This is the back and terminal foot of a 750 g cabinet heater, 30,000 a year, which hangs on a 35 mm top-hat rail with lips 1 or 1.5 mm thick and 4 mm wide. With x = 0 at the rail's face and z = 0 at its centre, it carries two heater supports, the grilles, that seat at x = 4.4 and are screwed on from behind at z = −63.4 and 54.4, a shell with 114 mm long beads at y = ±23.9, x = 2.4 to 6, centred on z = −4.5, and a 15 mm wide steel clip that rests on the upper lip, is preloaded with 22 N against the sill of its window in this part and needs 2.1 mm of travel. At the foot, two wires enter upward at x = 11.8, y = −16.1 and −4.7, into 230 V spring clamps 8.8 mm wide, and may be pulled with 50 N each; a profile at up to 155 °C begins at x = 18. A pusher opens each clamp, and a cover snaps on before them at x = 17, with two 11 mm wide arms at z = −83. Under the foot sits a thermostat cap 22 mm wide, centred on x = 12.5 and y = 12.2, whose open back this part shuts.

The part must be stiff at the hooks, insulating and flame-retardant, so it is injection moulded in PA6-GF30 V0. The plate is 2.4 mm thick.

Rigid hooks reach 1.8 mm behind both lips, in a 1.6 mm slot. The recess is 35.3 mm, so a 35 mm rail leaves the lower hooks 1.5 mm of hold. The clip's 2.1 mm of travel lets them drop clear, and 1.8 + 2.1 = 3.9 mm stays within the 4 mm lip. Ramps lead the lower hooks under their lip.

Windows in the plate let mould steel form the hooks' and catches' undercuts. Only the wire entries need a slide.

Four catches, 14 mm wide, hold the shell's beads by 0.7 mm. Each clamp has its own pocket, 9.2 mm wide, and the 2.2 mm wall between the two is unbroken. The clip's ledge reaches x = 13, only 5 mm from the hot profile, and needs a temperature test.

CAD program (CadQuery, mm):

```python
"""Carrier. x runs forward from the rail's face, z up from 121 below the rail's centre."""

from math import cos, radians, sin, tan
import cadquery as cq

TOP, BOTTOM, FOOT_Z, TAB_Z = 184, 49, 23, 27.6
MID = (TOP + BOTTOM) / 2
SIDE = 27.5
PLATE, WALL, WEB, PLAY, DRAFT = 2.4, 1.7, 1.4, 0.2, 0.5
FOOT_R = 4
INSIDE = SIDE - 2
BEAD_Y = 23.9
BEAD_LONG = 114
TENON_Y = 26.2
TENON_W = 10
GRILLE_T = 4
SLOT_X = 7.5
SLOT_W = 3.4
SLOT_PITCH = 5.2
TONGUE_Y = 21
LUG_W = 6
LUG_T = 2.4
SADDLE_X = 4.4
SADDLE_HOLE = 4.6
RAIL_Z, RECESS, LIP_SLOT, HOOK_REACH = 121, 35.3, 1.6, 1.8  # top-hat rail EN 60715 TH 35-7.5 or TH 35-15; reach and clip travel together stay within its 4 wide lip
HOOK_Y, HOOK_W, HOOK_T, HOOK_OUT, HOOK_FLARE, LOW_RAMP = 13, 10, 3.4, 5, 10, 35  # the upper slots flare, so that the heater swings on
RAIL_TOP, RAIL_LOW = RAIL_Z + RECESS / 2, RAIL_Z - RECESS / 2
SCREW_Z = (BOTTOM + GRILLE_T + SADDLE_HOLE, TOP - GRILLE_T - SADDLE_HOLE)
SCREW_SEAT, WELL_D, SCREW_HOLE, PILOT_D = 2.5, 6.4, 3.4, 2.3
FLANGE_Y, FLANGE_X, CATCH_X, CATCH_Z, CATCH_W, BARB = 23.7, 9, 5.9, (MID - 46, MID + 46), 14, 0.7
SEAM_X = 17
ARM_Z = 38
ARM_W = 11
ARM_LEDGE = 1.5
CLIP_T = 0.6
CLIP_X = 13
CLIP_TRAVEL = 2.1
HOOK_ROOF, LEDGE_Z = RAIL_TOP + CLIP_TRAVEL + CLIP_T, RAIL_TOP + 11.5
CLIP_SCREW_Z = LEDGE_Z + 3.3
POLE_Y, POLE_PITCH, POLE_WALL = -10.4, 11.4, 2.2
POLES = (POLE_Y - POLE_PITCH / 2, POLE_Y + POLE_PITCH / 2)  # N, L
SILL_Z = 24
FLOOR_Z = SILL_Z + WALL
RUNNER_H = 2.4
SHELF_X = 8.2
SHELF_Z = FLOOR_Z + RUNNER_H + WEB
BAR_T = 0.8
BAR_X = 12.8
ENTRY_X, ENTRY_D = BAR_X - 1, 4.3  # in line with a clamped 1.5 mm2 ferrule, whose collar passes
WELD_Z = 44.2
LEAD_D = 1.9
SHEATH_D = 2.5
LEAD_Y = 3 * SLOT_PITCH
LEAD_X = BAR_X + BAR_T + LEAD_D / 2
CAP, CAP_X, CAP_Y, CAP_WALL = 22, 12.5, 12.2, 1.5
NECK = 16.4
THROAT = 13.4


def span(x, u0, u1, v0, v1, amount, taper=0):
    """A block between bounds in y and z, extruded from the plane at x."""
    return (
        cq.Workplane("YZ", origin=(x, (u0 + u1) / 2, (v0 + v1) / 2))
        .rect(abs(u1 - u0), abs(v1 - v0))
        .extrude(amount, taper=taper)
    )


def cone(x, z, r0, r1, length):
    """A cone along x, in the middle of the plate's width."""
    return cq.Solid.makeCone(r0, r1, length, cq.Vector(x, 0, z), cq.Vector(1, 0, 0))


def step(point, length, angle):
    return point[0] + length * cos(radians(angle)), point[1] + length * sin(radians(angle))


def foot_end(s, end):
    """The foot's trough from one side, round the corner, to the distance end from the middle."""
    y, z, c = SIDE - FOOT_R, FOOT_Z + FOOT_R, cos(radians(45))
    sections = []
    for x, d in ((PLATE, 0), (SEAM_X, (SEAM_X - PLATE) * tan(radians(DRAFT)))):
        outer, inner = FOOT_R - d, FOOT_R - WALL + d
        sections.append(
            cq.Workplane("YZ", origin=(x, 0, 0))
            .moveTo(s * (y + outer), TAB_Z - d)
            .lineTo(s * (y + outer), z)
            .threePointArc((s * (y + outer * c), z - outer * c), (s * y, z - outer))
            .lineTo(s * (end + d), z - outer)
            .lineTo(s * (end + d), z - inner)
            .lineTo(s * y, z - inner)
            .threePointArc((s * (y + inner * c), z - inner * c), (s * (y + inner), z))
            .lineTo(s * (y + inner), TAB_Z - d)
            .close()
            .val()
        )
    return cq.Solid.makeLoft(sections, True)


def hook_windows():
    """The slots behind the hooks' teeth, and the clip's window between the upper ones."""
    depth = -PLATE - LIP_SLOT - 0.6
    windows = span(PLATE, -HOOK_Y, HOOK_Y, RAIL_TOP - PLATE * tan(radians(3)), HOOK_ROOF + PLAY, depth, 3)
    for s in (-1, 1):
        sides = s * (HOOK_Y - HOOK_W / 2 - 0.3), s * (HOOK_Y + HOOK_W / 2 + 0.3)
        windows = windows.union(span(PLATE, *sides, RAIL_TOP - HOOK_REACH - 2 * PLAY, HOOK_ROOF + PLAY, depth, 3))
        windows = windows.union(span(PLATE, *sides, RAIL_LOW - PLAY, RAIL_LOW + HOOK_REACH + 2 * PLAY, depth, 3))
    mouth = step((-LIP_SLOT, RAIL_TOP), 2 * HOOK_REACH, 270 - HOOK_FLARE)
    lips = (
        cq.Workplane("XZ")
        .polyline([(-LIP_SLOT, BOTTOM), (-LIP_SLOT, RAIL_Z), mouth, (-LIP_SLOT, RAIL_TOP), (-LIP_SLOT, TOP), (-HOOK_OUT, TOP), (-HOOK_OUT, BOTTOM)])
        .close()
        .extrude(SIDE, both=True)
    )
    return windows.cut(lips)


def catch_windows():
    return (
        cq.Workplane("YZ")
        .pushPoints([(s * (FLANGE_Y + 0.8), z) for s in (-1, 1) for z in CATCH_Z])
        .rect(2.4, CATCH_W + 1)
        .extrude(CATCH_X, taper=3)
    )


def screw_wells():
    wells = cq.Workplane("YZ").pushPoints([(0, z) for z in SCREW_Z]).circle(SCREW_HOLE / 2).extrude(SADDLE_X)
    for z in SCREW_Z:
        wells = wells.union(cone(0, z, WELL_D / 2, WELL_D / 2 - 0.1, SCREW_SEAT))
    return wells


def wire_entries():
    entries = (
        cq.Workplane("XY", origin=(0, 0, FOOT_Z))
        .pushPoints([(ENTRY_X, y) for y in POLES])
        .circle(ENTRY_D / 2)
        .extrude(FLOOR_Z + 0.5 - FOOT_Z)
    )
    for y in POLES:
        entries = entries.union(cq.Solid.makeCone(ENTRY_D / 2 + 0.7, ENTRY_D / 2, 2, cq.Vector(ENTRY_X, y, FOOT_Z), cq.Vector(0, 0, 1)))
    return entries


roof = BOTTOM - PLAY
left, right = POLE_Y - POLE_PITCH, POLE_Y + POLE_PITCH

carrier = span(0, -SIDE, SIDE, FOOT_Z, TOP, PLATE)
carrier = carrier.edges("|X").edges("<Z").fillet(FOOT_R)
carrier = carrier.edges("|X").edges(">Z").fillet(1)

# the foot's trough, parted for the clamps and the cap's neck
depth = SEAM_X - PLATE
carrier = carrier.union(foot_end(-1, -left)).union(foot_end(1, CAP_Y + NECK / 2 + 0.1))
carrier = carrier.union(span(PLATE, right, CAP_Y - NECK / 2 - 0.1, FOOT_Z, FOOT_Z + WALL, depth, DRAFT))
for y, z in ((left, FOOT_Z), (POLE_Y, SILL_Z), (right, FOOT_Z)):  # walls, floor and roof of the clamp pockets
    carrier = carrier.union(span(PLATE, y - POLE_WALL / 2, y + POLE_WALL / 2, z, roof, depth, DRAFT))
carrier = carrier.union(span(PLATE, left, right, SILL_Z, FLOOR_Z, depth, DRAFT))
carrier = carrier.union(span(PLATE, PLAY - INSIDE, INSIDE - PLAY, roof - WALL, roof, depth, DRAFT))
carrier = carrier.cut(wire_entries())

# shelves that carry bars and springs, and hold the pushers' runners down
carrier = carrier.union(span(PLATE, left, right, SHELF_Z - WEB, SHELF_Z, SHELF_X - PLATE, DRAFT))
for y in POLES:
    carrier = carrier.union(span(PLATE, y - WEB / 2, y + WEB / 2, FLOOR_Z - 1, SHELF_Z - 1, SHELF_X - PLATE, DRAFT))

# open notches for the leads and the link
notches = (
    cq.Workplane("YZ", origin=(SEAM_X, 0, 0))
    .pushPoints([(-LEAD_Y, roof - WALL / 2), (LEAD_Y, roof - WALL / 2)])
    .rect(SHEATH_D + 2 * PLAY, 2 * WALL)
    .pushPoints([(right, WELD_Z)])
    .rect(2 * POLE_WALL, LEAD_D + 2 * PLAY)
    .extrude(LEAD_X - SHEATH_D / 2 - PLAY - SEAM_X, taper=1)
)
carrier = carrier.cut(notches)

# lugs that shut the upper grille's two open slots
lugs = (
    cq.Workplane("YZ", origin=(PLATE, 0, 0))
    .pushPoints([(y, TOP - GRILLE_T / 2) for y in (-LEAD_Y, LEAD_Y)])
    .rect(SLOT_W - 2 * PLAY, GRILLE_T)
    .extrude(SLOT_X - SLOT_W / 2 - PLATE, taper=1)
)
carrier = carrier.union(lugs)

# tongue that shuts the cap's back
tongue_x = CAP_X - CAP / 2 + 0.1
half = CAP / 2 - CAP_WALL - PLAY
carrier = carrier.union(
    span(tongue_x, CAP_Y - half, CAP_Y + half, CAP_WALL + PLAY, FOOT_Z - CAP_WALL - PLAY, 2.2)
    .union(span(tongue_x, CAP_Y - THROAT / 2 + PLAY, CAP_Y + THROAT / 2 - PLAY, CAP / 2, FOOT_Z + 2, 2.2))
)

# flanges, and ribs between the catches and behind the hooks
for s in (-1, 1):
    carrier = carrier.union(span(PLATE, s * (FLANGE_Y - WEB), s * FLANGE_Y, MID - BEAD_LONG / 2, MID + BEAD_LONG / 2, FLANGE_X - PLATE, DRAFT))
ribs = (
    cq.Workplane("YZ", origin=(PLATE, 0, 0))
    .pushPoints([(0, z) for z in (*CATCH_Z, RAIL_LOW - HOOK_T / 2, RAIL_Z, HOOK_ROOF + HOOK_T / 2)])
    .rect(2 * FLANGE_Y - WEB, WEB)
    .extrude(FLANGE_X - PLATE - 0.5, taper=DRAFT)
)
carrier = carrier.union(ribs)
for z in SCREW_Z:
    carrier = carrier.union(cone(PLATE, z, SADDLE_HOLE - PLAY, SADDLE_HOLE - 2 * PLAY, SADDLE_X - PLATE))
carrier = carrier.cut(screw_wells())

# ledge on which the clip bends
ledge = (
    cq.Workplane("YZ", origin=(PLATE, 0, LEDGE_Z))
    .rect(2 * FLANGE_Y - WEB, WEB)
    .extrude(CLIP_X - PLATE, taper=DRAFT)
)
carrier = carrier.union(ledge)
carrier = carrier.union(cone(PLATE, CLIP_SCREW_Z, 3.3, 3.1, CLIP_X - PLATE))
carrier = carrier.cut(cone(PLATE, CLIP_SCREW_Z, PILOT_D / 2 - 0.05, PILOT_D / 2 + 0.05, CLIP_X - PLATE))

for z in CATCH_Z:  # catches for the shell's beads
    tip = BEAD_Y + abs(z - MID) * tan(radians(DRAFT)) + BARB
    for s in (-1, 1):
        catch = (
            cq.Workplane("XY", origin=(0, 0, z))
            .polyline([(CATCH_X, s * (FLANGE_Y - 0.5)), (FLANGE_X, s * (FLANGE_Y - 0.5)), (FLANGE_X, s * (FLANGE_Y - 0.2)), (CATCH_X + 0.6, s * tip), (CATCH_X, s * tip)])
            .close()
            .extrude(CATCH_W / 2, both=True)
        )
        carrier = carrier.union(catch)
carrier = carrier.cut(catch_windows())

# rigid hooks behind both lips of the rail
for y in (-HOOK_Y, HOOK_Y):
    carrier = carrier.union(span(0, y - HOOK_W / 2, y + HOOK_W / 2, RAIL_TOP - HOOK_REACH, HOOK_ROOF + HOOK_T, -HOOK_OUT, 1))
    carrier = carrier.union(span(0, y - HOOK_W / 2, y + HOOK_W / 2, RAIL_LOW - HOOK_T, RAIL_LOW + HOOK_REACH, -HOOK_OUT, 1))
carrier = carrier.cut(hook_windows())

# ramps that lead the lower hooks under their lip
crest = (-LIP_SLOT - 0.7, RAIL_LOW + HOOK_REACH)
ramps = (
    cq.Workplane("XZ")
    .polyline([crest, (crest[0], RAIL_Z), step(crest, HOOK_OUT, 180 + LOW_RAMP)])
    .close()
    .extrude(SIDE, both=True)
)
carrier = carrier.cut(ramps)

# windows for the grilles' tongues, the cover's arms and the shell's tenons
tongue_windows = (
    cq.Workplane("YZ", origin=(0, 0, MID))
    .rarray(2 * TONGUE_Y, TOP - BOTTOM - 2 * GRILLE_T - LUG_T, 2, 2)
    .rect(LUG_W + 2 * PLAY, LUG_T + PLAY)
    .extrude(PLATE)
)
arm_windows = (
    cq.Workplane("YZ")
    .pushPoints([(s * (INSIDE - PLAY - 1.2), ARM_Z) for s in (-1, 1)])
    .rect(2.4, ARM_W + 2 * PLAY)
    .extrude(PLATE)
)
tenon_windows = (
    cq.Workplane("YZ")
    .pushPoints([(s * (TENON_Y + BEAD_Y) / 2, MID) for s in (-1, 1)])
    .rect(TENON_Y - BEAD_Y + 0.3, TENON_W + 2 * PLAY)
    .extrude(PLATE)
)
arm_ledges = (
    cq.Workplane("YZ")
    .pushPoints([(s * (INSIDE - PLAY), ARM_Z) for s in (-1, 1)])
    .rect(2 * (BARB + PLAY), ARM_W + 2 * PLAY)
    .extrude(ARM_LEDGE)
)
carrier = carrier.cut(tongue_windows).cut(arm_windows).cut(tenon_windows).cut(arm_ledges)

result = carrier
```
